At each front corner of a driverless carrier a laser scanner stands in the open, where stray scrap would hit it first. It needs a shield round its lower body.

Datum: the scanner's axis and the plate on which it stands.

- Scanner: 88 mm diameter, 142 mm high; its beam sweeps level at 105 mm and must stay free.
- It gives off 7 W, and air must reach it.
- Its lead leaves toward the chassis at 55 mm height.
- The chassis is a flat upright face 59.9 mm behind the axis.
- The base plate's free edge follows an octagon 106 mm across flats.
- A ring 3 mm thick lies on top, its underside at 97 mm. Its outer edge follows an octagon 150 mm across flats.
- Wet chips and coolant; no paint that could flake.
- 20 a year.

Base and ring differ in size, so the shield has to flare. I make it from five flat sides of an octagon, 104 mm across flats at the foot and 150 at the top, because flat sides can be folded from a single blank without tooling. The two end sides run back to 57 mm behind the axis, 3 mm short of the chassis, and the back stays open for the lead.

Stainless 304 sheet of 1.9 mm needs no paint. At the foot it leaves 6 mm round the scanner. The shield is 96.6 mm high, which keeps it and the ring below the beam at 105 mm.

For air, each side has 23 holes of 5 mm in staggered rows, 10 mm apart along the row. They are cut with the outline, before folding. The foot is welded to the base plate and the top edge to the ring.

The part in CadQuery (millimetres):

```python
"""Scanner guard."""

from math import acos, atan, atan2, cos, degrees, hypot, pi, sin, tan
import cadquery as cq

COVER_T = 1.9
UNDERSIDE = 35
GUARD_TOP, GUARD_WIDE, GUARD_NARROW, GUARD_BACK, PERFORATION = 132, 75, 52, 57, 5

height = GUARD_TOP - UNDERSIDE - 0.4
lean = atan2(GUARD_WIDE - GUARD_NARROW, height)
slant = hypot(GUARD_WIDE - GUARD_NARROW, height)

# Bends between neighbouring sides of the octagon, at inner radius COVER_T
turn = acos(cos(lean) ** 2 * cos(pi / 4) + sin(lean) ** 2)
bend_r = 2 * COVER_T  # outer radius
flare = atan((GUARD_WIDE - GUARD_NARROW) * tan(pi / 8) / slant)
back = bend_r * tan(turn / 2) / cos(flare)
low = GUARD_NARROW * tan(pi / 8) - back
high = GUARD_WIDE * tan(pi / 8) - back

# Outer face of the side toward +X, with its local y up the slope
face = cq.Plane(
    origin=((GUARD_WIDE + GUARD_NARROW) / 2, 0, height / 2),
    xDir=(0, 1, 0),
    normal=(cos(lean), 0, -sin(lean)),
)
perforation = [
    (10 * (k - (2 - row % 2) / 2), 9 * (row - 4))
    for row in range(9)
    for k in range(3 - row % 2)
]


def panel(left_low, left_high):
    """A flat, perforated side that ends at a bend on its right."""
    return (
        cq.Workplane(face)
        .polyline([(left_low, -slant / 2), (low, -slant / 2), (high, slant / 2), (left_high, slant / 2)])
        .close()
        .pushPoints(perforation)
        .circle(PERFORATION / 2)
        .extrude(-COVER_T)
    )


def turned(body, angle):
    return body.rotate((0, 0, 0), (0, 0, 1), angle)


foot = face.toWorldCoords((low, -slant / 2))
way = face.toWorldCoords((high, slant / 2)) - foot
bend = (
    cq.Workplane(cq.Plane(origin=foot, xDir=way, normal=way.cross(face.zDir)))
    .moveTo(0, -COVER_T)
    .rect(way.Length, COVER_T, centered=False)
    .revolve(degrees(turn), (0, -bend_r), (1, -bend_r))
)

side = panel(-low, -high)
end = turned(panel(-GUARD_BACK, -GUARD_BACK), -90)  # drawn on to the chassis

guard = end
for angle in (-45, 0, 45):
    guard = guard.union(turned(bend, angle - 45)).union(turned(side, angle))
guard = guard.union(turned(bend, 45)).union(end.mirror("XZ"))

result = guard
```
